Base body of a table-top robot, 3,000 a year, indoors. It carries the shoulder and houses electronics. Datum: shoulder axis at bench level; x forward, z up; mm.

- Bench: M8 at (20, ±75), (−130, ±75); 6 mm dowels at (−55, ±77).
- Shoulder drive, inserted from above: face z 198, pilot 100, eight M5 on a 120 circle from 22.5°, 4 mm dowel at (−60, 0). Its motor, 60 square, reaches z 74.
- Arm above, z 208.5 to 258.5, about 104 wide beyond the shoulder. A 13 mm bolt head under it, at radius 80 and down to z 200.5, must stop at ±134°.
- Housing, 128 wide: seat z 272, M5 at (−147, ±49.5), (−105, ±49.5); M4 earth screw at (−126, 37), on bare metal; cables pass up.
- Rear covers at x −157: M3 at y ±64.3, z 30/100/170/240; y ±36, z 268.5.
- Right wall: processor plate, M3 at (x, z) (−75, 21/86/151), (−137, 181), (−145, 21).
- Left wall: resistor, M3 at x −45.5/−10.5, z 27.5/64.5.
- Loads: 171 N m about the axis, 75 N m tipping.

The body needs a large room open to the rear and a cable way up to the housing. Die casting in A380 forms both with one core drawn rearwards. Outer faces therefore taper 0.6° towards the front and the core 0.7°, round a nominal 6 mm wall. A slide from above forms the drive's opening.

The neck narrows to 35 mm at its front. A straight neck 135 mm wide would be hit by the arm well before 134°.

The front deck is machined to z 198, and the rear deck stays near z 206. The step between them is the stop: the bolt head overlaps it by about 5 mm. At peak torque it takes 171 / 0.08 = 2,140 N.

The foot spreads to 173 mm, so its bolts stand outside the walls where a key reaches them. Each takes about 75 / 0.15 / 2 = 250 N from tipping. The foot's underside, the front deck with its 100 mm bore, and the housing seat are machined; the outside is painted.

The model, in FreeCAD:

```python
"""Pedestal."""

import FreeCAD as App
import Part
from FreeCAD import Vector
from math import cos, pi, radians, sin, tan


def slope(angle):
    return tan(radians(angle))


def polar(radius, angle, centre=(0, 0)):
    return (centre[0] + radius * cos(radians(angle)), centre[1] + radius * sin(radians(angle)))


def bolt_circle(diameter, count, first=0, centre=(0, 0)):
    return [polar(diameter / 2, first + k * 360 / count, centre) for k in range(count)]


def both_sides(*places):
    return [(x, side * y) for x, y in places for side in (-1, 1)]


ARM2_Z = 272
TOP_Z = 464
PITCH = {3: 0.5, 4: 0.7, 5: 0.8, 6: 1.0, 8: 1.25}
TAP_DRILL = {3: 2.5, 4: 3.3, 5: 4.2, 6: 5.0, 8: 6.8}
CLEARANCE = {3: 3.4, 4: 4.5, 5: 5.5, 6: 6.6, 8: 9.0}
CAP_HEAD = {3: 5.5, 4: 7, 5: 8.5, 6: 10, 8: 13}
DRILL_POINT = 140
LEAD_IN = 0.5
STOCK = 0.6
DOWEL_HOLE = 3.97
PED_REAR, PED_FRONT, PED_TOE = -157, 65, 30
PED_HALF, PED_WALL = 67.5, 6
PED_CORNER, PED_TOE_CORNER, PED_KINK_Z = 12, 24, 150
PED_DRAFT, PED_CORE_DRAFT, PED_BLEND = 0.6, 0.7, 2.5
PED_FLOOR_Z, PED_CEILING_Z = 1.2, 193
DECK_Z, REAR_DECK_Z = 198, 206
FOOT_HALF, FOOT_TOP, FOOT_FRONT, FOOT_RAIL, FOOT_CORNER, FOOT_BLEND = 86.5, 9, 31, 68.5, 6, 1.5
FOOT_BOLTS = both_sides((20, 75), (-130, 75))
FOOT_DOWELS, FOOT_DOWEL = both_sides((-55, 77)), 6  # 6 H7, from below
NECK_FRONT, NECK_NOSE, NECK_FLANK, NECK_SHELF_Z = -96, 17.5, -140, 265
CHEEK_FRONT, CHEEK_HALF, CHEEK_INSIDE, CHEEK_TOP = -107, 69, 64.3, 289
HARNESS_NOTCH, SHUT_OFF = (-110, 20), 3.5  # its front end and half width; the lean of its edges, where the core shuts on the cavity
NECK_SCREWS = both_sides((-147, 49.5), (-105, 49.5))
REAR_SCREWS = [(side * 64.3, z) for z in (30, 100, 170, 240) for side in (-1, 1)]  # y, z
LID_FOOT_SCREWS = [(side * 36, 268.5) for side in (-1, 1)]  # y, z
SIDE_SCREWS = [(-75, 21), (-75, 86), (-75, 151), (-137, 181), (-145, 21)]  # x, z
SIDE_COUNTERSINK, REAR_THREAD = 6.8, 8
J1_STOP_RADIUS, J1_STOP_ANGLE, J1_STOP_FACE = 80, 134, 45
J1_OPENING, J1_DECK_CLEAR = 100, 70
J1_FLANGE_SCREWS, J1_FLANGE_DOWEL = bolt_circle(120, 8, 22.5), (-60, 0)
RESISTOR_AT = (-28, 46)  # x, z: on heat paste inside the pedestal's far wall, so that the casting takes the braking heat
RESISTOR_SCREWS = both_sides((-18.5, 17.5), (18.5, 17.5))
PEDESTAL_EARTH = (-126, 37)
X_AXIS, Y_AXIS, Z_AXIS = Vector(1, 0, 0), Vector(0, 1, 0), Vector(0, 0, 1)


def holes(places, diameter, top, depth):
    """Plain round holes down from a height."""
    return [Part.makeCylinder(diameter / 2, depth, Vector(x, y, top - depth)) for x, y in places]


def turned(*profile):
    """A solid of revolution about z through (radius, height) corners."""
    points = [Vector(r, 0, z) for r, z in profile]
    return Part.Face(Part.makePolygon(points + points[:1])).revolve(Vector(0, 0, 0), Z_AXIS, 360)


def seat(diameter, depth):
    """A bore down from z = 0, with its lead-in."""
    r = diameter / 2
    return turned((0, 0), (r + LEAD_IN, 0), (r, -LEAD_IN), (r, -depth), (0, -depth))


def tap_depth(size, thread):
    return thread + 3 * PITCH[size]


def tapped(size, thread):
    """A blind tapped hole down from z = 0."""
    r, deep = TAP_DRILL[size] / 2, tap_depth(size, thread)
    return turned((0, 0), (size / 2, 0), (size / 2, -thread), (r, -thread), (r, -deep), (0, -deep - r / slope(DRILL_POINT / 2)))


def rounded(corners):
    """A face through (x, y) or (x, y, radius) corners."""
    points = [Vector(c[0], c[1], 0) for c in corners]
    count = len(points)
    bends = []
    for i, corner in enumerate(corners):
        p = points[i]
        if len(corner) > 2:
            radius = corner[2]
            back = (points[i - 1] - p).normalize()
            ahead = (points[(i + 1) % count] - p).normalize()
            half = back.getAngle(ahead) / 2
            reach = radius / tan(half)
            middle = p + (back + ahead).normalize() * (radius / sin(half) - radius)
            bends.append((p + back * reach, middle, p + ahead * reach))
        else:
            bends.append((p, None, p))
    edges = []
    for i, (start, middle, end) in enumerate(bends):
        if middle is not None:
            edges.append(Part.Arc(start, middle, end).toShape())
        edges.append(Part.LineSegment(end, bends[(i + 1) % count][0]).toShape())
    return Part.Face(Part.Wire(edges))


def mirrored(half):
    """The corners of a shape that is symmetric about y = 0, from those at +y."""
    return [(x, -y, *r) for x, y, *r in half] + half[::-1]


def across(corners, half=100):
    """A side view (x, z) drawn right across in y."""
    face = rounded(corners).rotated(Vector(0, 0, 0), X_AXIS, 90)
    return face.translated(Vector(0, half, 0)).extrude(Vector(0, -2 * half, 0))


def upright(face, z0, z1):
    return face.translated(Vector(0, 0, z0)).extrude(Vector(0, 0, z1 - z0))


def lofted(*sections):
    """A ruled solid through (face, height) sections."""
    return Part.makeLoft([face.OuterWire.translated(Vector(0, 0, z)) for face, z in sections], True, True)


def drawn(x, draft=PED_DRAFT):
    """How far a face of the pedestal has tapered at x."""
    return (x - PED_REAR) * slope(draft)


def pedestal_plan(front, corner, wall=0):
    draft, rear = (PED_CORE_DRAFT, PED_REAR - 1) if wall else (PED_DRAFT, PED_REAR)
    return rounded(mirrored([(rear, PED_HALF - wall - drawn(rear, draft)), (front - wall, PED_HALF - wall - drawn(front - wall, draft), corner - wall)]))


def tapering(z0, z1, front, draft=PED_DRAFT):
    """The layer between two heights, as measured at the rear, closing in toward its front."""
    rear = PED_REAR - 1
    return across([(rear, z0 + drawn(rear, draft)), (front, z0 + drawn(front, draft)), (front, z1 - drawn(front, draft)), (rear, z1 - drawn(rear, draft))])


def stop_face(radius):
    """The point of the J1 stop face that lies so far out along it."""
    touch = polar(CAP_HEAD[8] / 2, 270 - J1_STOP_FACE, polar(J1_STOP_RADIUS, J1_STOP_ANGLE))
    return polar(radius - J1_STOP_RADIUS, 180 - J1_STOP_FACE, touch)


def front_deck(z0, z1, stock=0):
    """The room over the lower part of the deck, where the J1 flange lies and the stop bolt swings."""
    (x0, y0), (x1, y1) = stop_face(50), stop_face(125)
    deck = upright(rounded(mirrored([(x0 + stock, y0 + stock), (x1 + stock, y1 + stock), (PED_FRONT + 15, y1 + stock)])), z0, z1)
    return deck.fuse(Part.makeCylinder(J1_DECK_CLEAR - stock, z1 - z0, Vector(0, 0, z0))).removeSplitter()


def neck_plan(wall=0):
    draft, rear = (PED_CORE_DRAFT, PED_REAR - 1) if wall else (PED_DRAFT, PED_REAR)
    flank = NECK_FLANK - 0.45 * wall
    return rounded(mirrored([(rear, PED_HALF - wall - drawn(rear, draft)), (flank, PED_HALF - wall - drawn(flank, draft), 10 - wall),
                             (NECK_FRONT - wall, NECK_NOSE - 0.4 * wall, 9 - wall)]))


def blend(wall, z, way=1, radius=PED_BLEND):
    """A wall's foot with the round in which it meets a tapering face that is so high at the rear. way: -1 under a shelf."""
    turn = App.Rotation(Y_AXIS, way * PED_DRAFT) * App.Rotation(X_AXIS, 90 - 90 * way)
    face = App.Placement(Vector(PED_REAR, 0, z), turn).toMatrix()
    plate = Part.makeBox(400, 300, 1, Vector(-50, -150, -1)).transformed(face)
    slab = Part.makeBox(400, 300, 5, Vector(-50, -150, -0.5)).transformed(face)
    body = plate.fuse(wall.common(slab)).Solids[0]
    top = next(f for f in body.Faces if len(f.Wires) > 1)
    outline = top.OuterWire
    inner = next(w for w in top.Wires if not w.isSame(outline))
    return body.makeFillet(radius, inner.Edges)


def pedestal_outside():
    head = pedestal_plan(PED_FRONT, PED_CORNER)
    trunk = lofted((pedestal_plan(PED_TOE, PED_TOE_CORNER), FOOT_TOP - 3), (head, PED_KINK_Z))
    outside = trunk.fuse(upright(head, PED_KINK_Z, REAR_DECK_Z + 2)).removeSplitter()
    outside = outside.common(tapering(0, DECK_Z + STOCK + drawn(PED_FRONT), PED_FRONT + 1))
    top = max(outside.Faces, key=lambda f: f.CenterOfMass.z)
    outside = outside.makeFillet(PED_BLEND, [e for e in top.Edges if e.CenterOfMass.x > PED_REAR + 1])

    rear_deck = upright(head, DECK_Z - 5, REAR_DECK_Z + 2).common(tapering(0, REAR_DECK_Z + drawn(NECK_FRONT), PED_FRONT))
    parts = [rear_deck.cut(front_deck(0, TOP_Z, STOCK))]
    neck = upright(neck_plan(), DECK_Z, NECK_SHELF_Z + 4)
    parts.append(neck)
    shelf = rounded(mirrored([(PED_REAR, CHEEK_INSIDE + 2), (NECK_FRONT, CHEEK_INSIDE + 2 - drawn(NECK_FRONT), 4)]))
    parts.append(upright(shelf, 0, TOP_Z).common(tapering(NECK_SHELF_Z - drawn(NECK_FRONT), ARM2_Z + STOCK + drawn(NECK_FRONT), 0)))
    parts.append(blend(neck, REAR_DECK_Z + drawn(NECK_FRONT)).common(upright(pedestal_plan(NECK_FRONT + 15, 4), 0, TOP_Z)))
    parts.append(blend(neck, NECK_SHELF_Z - drawn(NECK_FRONT), -1).common(upright(shelf, 0, TOP_Z)))

    for side in (-1, 1):
        inner, outer = CHEEK_INSIDE - STOCK - drawn(CHEEK_FRONT), CHEEK_HALF
        plan = rounded([(PED_REAR, side * inner), (CHEEK_FRONT, side * (inner + drawn(CHEEK_FRONT))),
                        (CHEEK_FRONT, side * (outer - drawn(CHEEK_FRONT))), (PED_REAR, side * outer)])
        cheek = upright(plan, 0, TOP_Z).common(across([(PED_REAR, NECK_SHELF_Z + 0.3), (CHEEK_FRONT, NECK_SHELF_Z + 0.3 + drawn(CHEEK_FRONT), 3),
                                                       (CHEEK_FRONT, CHEEK_TOP - drawn(CHEEK_FRONT), 3), (PED_REAR, CHEEK_TOP)]))
        flank = max(cheek.Faces, key=lambda f: side * f.CenterOfMass.y)
        parts.append(cheek.makeFillet(1.2, [e for e in flank.Edges if e.CenterOfMass.x > PED_REAR + 1]))

    foot = rounded(mirrored([(PED_REAR, FOOT_HALF), (FOOT_FRONT, FOOT_HALF - drawn(FOOT_FRONT), FOOT_CORNER)]))
    relief = rounded(mirrored([(PED_REAR, FOOT_RAIL - drawn(FOOT_FRONT)), (FOOT_FRONT, FOOT_RAIL)]))
    plate = upright(foot, -5, 20).common(tapering(-STOCK - drawn(FOOT_FRONT), FOOT_TOP, PED_FRONT))
    parts.append(plate.cut(upright(relief, -5, 20).cut(tapering(PED_FLOOR_Z, 50, PED_FRONT))))
    around = Part.makeBox(FOOT_FRONT - PED_REAR, 2 * (PED_HALF + 3), 20, Vector(PED_REAR, -PED_HALF - 3, 0))
    parts.append(blend(trunk, FOOT_TOP, radius=FOOT_BLEND).common(around))

    for part in parts:
        outside = outside.fuse(part).removeSplitter()
    return outside


def pedestal_room():
    """What the core forms: the room for motor and processor, and the harness's way up through the neck."""
    head = pedestal_plan(PED_FRONT, PED_CORNER, PED_WALL)
    room = lofted((pedestal_plan(PED_TOE, PED_TOE_CORNER, PED_WALL), FOOT_TOP - 3), (head, PED_KINK_Z))
    room = room.fuse(upright(head, PED_KINK_Z, REAR_DECK_Z)).removeSplitter()
    room = room.common(tapering(PED_FLOOR_Z + 5, PED_CEILING_Z, PED_FRONT, PED_CORE_DRAFT))
    levels = sorted(room.Faces, key=lambda f: f.CenterOfMass.z)
    rims = [e for f in (levels[0], levels[-1]) for e in f.Edges if e.CenterOfMass.x > PED_REAR]
    room = room.makeFillet(2, rims)

    under_deck = upright(pedestal_plan(-30, PED_CORNER, PED_WALL), PED_KINK_Z, TOP_Z).cut(front_deck(0, TOP_Z + 1, 1 - PED_WALL))
    under_deck = under_deck.common(tapering(0, REAR_DECK_Z - PED_WALL + 1, 0, PED_CORE_DRAFT))
    neck = upright(neck_plan(PED_WALL), PED_KINK_Z, TOP_Z).common(tapering(0, NECK_SHELF_Z, 0, PED_CORE_DRAFT))
    end, half = HARNESS_NOTCH
    lean = (end - PED_REAR + 1) * slope(SHUT_OFF)
    notch = rounded(mirrored([(PED_REAR - 1, half + lean), (end, half, 10)]))
    notch = upright(notch, PED_KINK_Z, TOP_Z).common(tapering(0, ARM2_Z + 2 + lean, 0, SHUT_OFF))
    for part in (under_deck, neck, notch):
        room = room.fuse(part).removeSplitter()
    return room


def pedestal_slide():
    z0, z1 = PED_CEILING_Z - 6, DECK_Z + 6
    r = (J1_OPENING - 2 * STOCK - 1) / 2
    return Part.makeCone(r, r + (z1 - z0) * slope(2), z1 - z0, Vector(0, 0, z0))


def pedestal_casting():
    return pedestal_outside().cut(pedestal_room()).cut(pedestal_slide())


def side_wall(x, z):
    """A place on the outside of the pedestal's near wall, square to its inside; z points outward."""
    inside = -(PED_HALF - PED_WALL - drawn(x, PED_CORE_DRAFT))
    turn = App.Rotation(Z_AXIS, PED_CORE_DRAFT) * App.Rotation(X_AXIS, 90)
    return App.Placement(Vector(x, inside, z), turn) * App.Placement(Vector(0, 0, PED_WALL), App.Rotation())


def far_wall(x, z):
    """A place inside the pedestal's far wall; z points into the room, and y forward."""
    turn = App.Rotation(Z_AXIS, -PED_CORE_DRAFT) * App.Rotation(X_AXIS, 90) * App.Rotation(Z_AXIS, -90)
    return App.Placement(Vector(x, PED_HALF - PED_WALL - drawn(x, PED_CORE_DRAFT), z), turn)


def rear_face(y, z):
    """A place on the base's rear face; z points outward."""
    return App.Placement(Vector(PED_REAR, y, z), App.Rotation(Z_AXIS, Vector(-1, 0, 0)))


pedestal = pedestal_casting()
pedestal = pedestal.cut(Part.makeBox(400, 200, 10, Vector(-200, -100, -10)))
for side in (-1, 1):
    corner = Part.makeBox(2 * FOOT_CORNER, 2 * FOOT_CORNER, FOOT_TOP + 1, Vector(PED_REAR - FOOT_CORNER, side * FOOT_HALF - FOOT_CORNER, 0))
    corner = corner.cut(Part.makeCylinder(FOOT_CORNER, FOOT_TOP + 1, Vector(PED_REAR + FOOT_CORNER, side * (FOOT_HALF - FOOT_CORNER), 0)))
    pedestal = pedestal.cut(corner)
pedestal = pedestal.cut(holes(FOOT_BOLTS, CLEARANCE[8], FOOT_TOP, FOOT_TOP))
pedestal = pedestal.cut(holes(FOOT_DOWELS, FOOT_DOWEL, FOOT_TOP, FOOT_TOP))

pedestal = pedestal.cut(front_deck(DECK_Z, REAR_DECK_Z + 5))
pedestal = pedestal.cut(seat(J1_OPENING, 10).translated(Vector(0, 0, DECK_Z)))
pedestal = pedestal.cut(holes(J1_FLANGE_SCREWS, 5, DECK_Z, 9))
pedestal = pedestal.cut(holes([J1_FLANGE_DOWEL], DOWEL_HOLE, DECK_Z, 9))

pedestal = pedestal.cut(Part.makeBox(140, 2 * CHEEK_INSIDE, 30, Vector(PED_REAR - 70, -CHEEK_INSIDE, ARM2_Z)))
pedestal = pedestal.cut(holes(NECK_SCREWS, 5, ARM2_Z, 9))
pedestal = pedestal.cut(holes([PEDESTAL_EARTH], 4, ARM2_Z, 9))

rear_tap = tapped(3, REAR_THREAD)
pedestal = pedestal.cut([rear_tap.transformed(rear_face(y, z).toMatrix()) for y, z in REAR_SCREWS + LID_FOOT_SCREWS])

countersunk = turned((0, 1), (SIDE_COUNTERSINK / 2 + 1, 1), (CLEARANCE[3] / 2, (CLEARANCE[3] - SIDE_COUNTERSINK) / 2), (CLEARANCE[3] / 2, -7), (0, -7))
pedestal = pedestal.cut([countersunk.transformed(side_wall(x, z).toMatrix()) for x, z in SIDE_SCREWS])

resistor = far_wall(*RESISTOR_AT).toMatrix()
pedestal = pedestal.cut([hole.transformed(resistor) for hole in holes(RESISTOR_SCREWS, 3, 0, PED_WALL + 1)])

result = pedestal.removeSplitter()
Part.show(result)
```
